In a robot vacuum, air leaves the dust box through an upright grille and must reach a blower lying behind it.

- Datum: the floor under the robot's centre; y to the rear, z up.
- Grille side: a foam frame, 139 mm wide and reaching up to z 68, presses on this part. The sealing plane leans back 3° and passes y 51.8 at z 18.
- A chassis sill just behind that plane closes it up to z 24. It tapers from 135.5 mm of width at the floor to 134.4 mm at its top.
- The flat chassis floor lies at z 13.4 and may serve as a wall.
- Blower inlet: 22 mm across, facing down at x 0, y 102, z 26.5, with a foam ring, 36 mm across and 22 mm in the bore, squeezed to 1.5 mm below it.
- Posts for 2.9 mm screws stand at x ±43, y 79.6, 5.8 mm across, top at z 23.4.
- Bulkheads leave 107 mm of width behind y 77.
- Suction: 2,100 Pa.
- 500,000 a year.

The air must turn from a wide upright grille into a low round inlet. I join a tall hood to a flat channel in one ABS moulding with 1.6 mm walls. The chassis floor closes it below and the grille's foam in front. Both open sides can be reached by one core, so the mould needs no slide.

The hood is 139 mm wide at its foot and reaches up to z 68.4, to meet the foam frame. Its front is cut to the leaning sealing plane, so the foam is squeezed evenly. Behind it the channel narrows to pass between the bulkheads.

The channel is 10 mm high inside. Under the blower it is about 46 mm wide, or 460 mm², more than the 380 mm² of the 22 mm inlet, so the duct isn't the bottleneck. Its roof lies at z 25, which leaves 1.5 mm for the foam ring. The roof ends at y 115.3, so at the rear only 2.3 mm of the ring's 7 mm width bears on it. I accept that: the ring is still backed all round its bore, and the hood's sides meet their foam under the same suction with edges only 1.6 mm wide.

Two round ears fit over the chassis posts, and the screws clamp their 1.6 mm roofs.

CAD program (build123d, mm):

```python
"""Intake duct. A hood behind the grille and a channel under the blower; the chassis floor closes it."""

import math
from build123d import *

DRAFT = 1
DECK_Z = 73
BELLY_Z = 10
CHASSIS_WALL = 3.4
FLOOR = BELLY_Z + CHASSIS_WALL
BAY_REAR = 50
BAY_Z = 18
BAY_WALL = 2.2
BAY_LEAN = 3
GRILLE_TOP = 66
FOAM_SQUEEZED = 1
BLOWER_Y = 102
DUCT_TOP, DUCT_SCREWS = 25, [(43, 79.6), (-43, 79.6)]
CLEAR = {2.2: 2.5, 2.9: 3.3}


def tan(angle):
    return math.tan(math.radians(angle))


def rect(xs, ys, r=0):
    size = abs(xs[1] - xs[0]), abs(ys[1] - ys[0])
    with BuildSketch() as sketch, Locations((sum(xs) / 2, sum(ys) / 2)):
        RectangleRounded(*size, r) if r else Rectangle(*size)
    return sketch.sketch


def discs(d, *places):
    with BuildSketch() as sketch, Locations(*(places or [(0, 0)])):
        Circle(d / 2)
    return sketch.sketch


def outline(*points):
    """A polygon; a third number rounds that corner."""
    with BuildSketch() as sketch:
        Polygon(*[p[:2] for p in points], align=None)
        for x, y, r in (p for p in points if len(p) == 3):
            fillet(sketch.vertices().sort_by_distance((x, y, 0))[0], r)
    return sketch.sketch


def drafted(sketches, z0, z1, draft=DRAFT, on=Plane.XY):
    """Solids that have the sketches' size at z0 and narrow toward z1."""
    solids, way = [], Vector(0, 0, math.copysign(1, z1 - z0))
    for sketch in sketches if isinstance(sketches, list) else [sketches]:
        for face in sketch.faces():
            solid = Solid.extrude(face.moved(Pos(0, 0, z0)), (0, 0, z1 - z0))
            if draft:
                walls = [f for f in solid.faces() if abs(f.normal_at().Z) < 0.5]
                solid = solid.draft(walls, Plane((0, 0, z0), z_dir=way), draft)
            solids.append(solid.moved(on.location))
    return solids


def pad(sketches, z0, z1, draft=DRAFT, on=Plane.XY):
    add(drafted(sketches, z0, z1, draft, on))


def pocket(sketches, z0, z1, draft=DRAFT, on=Plane.XY):
    add(drafted(sketches, z0, z1, draft, on), mode=Mode.SUBTRACT)


def holes(d, places, z0, z1, on=Plane.XY):
    pocket(discs(d, *places), z0, z1, 0, on)


REAR_WALL = Plane((0, BAY_REAR - (DECK_Z - BAY_Z) * tan(BAY_LEAN), BAY_Z), (1, 0, 0), (0, -1, tan(BAY_LEAN)))  # the plane of the grille's wall; its z points forward, to the dust box


def duct_face():
    return REAR_WALL.offset(-BAY_WALL - 1.5 - FOAM_SQUEEZED)


def channel(inset):
    return outline(*[(s * (x - inset), y - inset * k) for s in (1, -1) for x, y, k in [(69.5, 45, 0), (69.5, 63, 1), (26, 84, 0.6), (24, 115.5, 1)][::s]])

with BuildPart() as duct:
    pad(channel(0), FLOOR, DUCT_TOP)
    pad(rect((-69.5, 69.5), (45, 63)), FLOOR, GRILLE_TOP + 2.4)
    pad(discs(10, *DUCT_SCREWS), FLOOR, DUCT_TOP)
    pocket(channel(1.6), FLOOR, DUCT_TOP - 1.6)
    pocket(rect((-67.9, 67.9), (44, 61.4)), FLOOR, GRILLE_TOP + 0.8)
    split(bisect_by=duct_face(), keep=Keep.BOTTOM)
    holes(22, [(0, BLOWER_Y)], DUCT_TOP, DUCT_TOP - 1.6)
    pocket(discs(6.8, *DUCT_SCREWS), FLOOR, DUCT_TOP - 1.6)
    holes(CLEAR[2.9], DUCT_SCREWS, DUCT_TOP, DUCT_TOP - 1.6)

result = duct.part
```
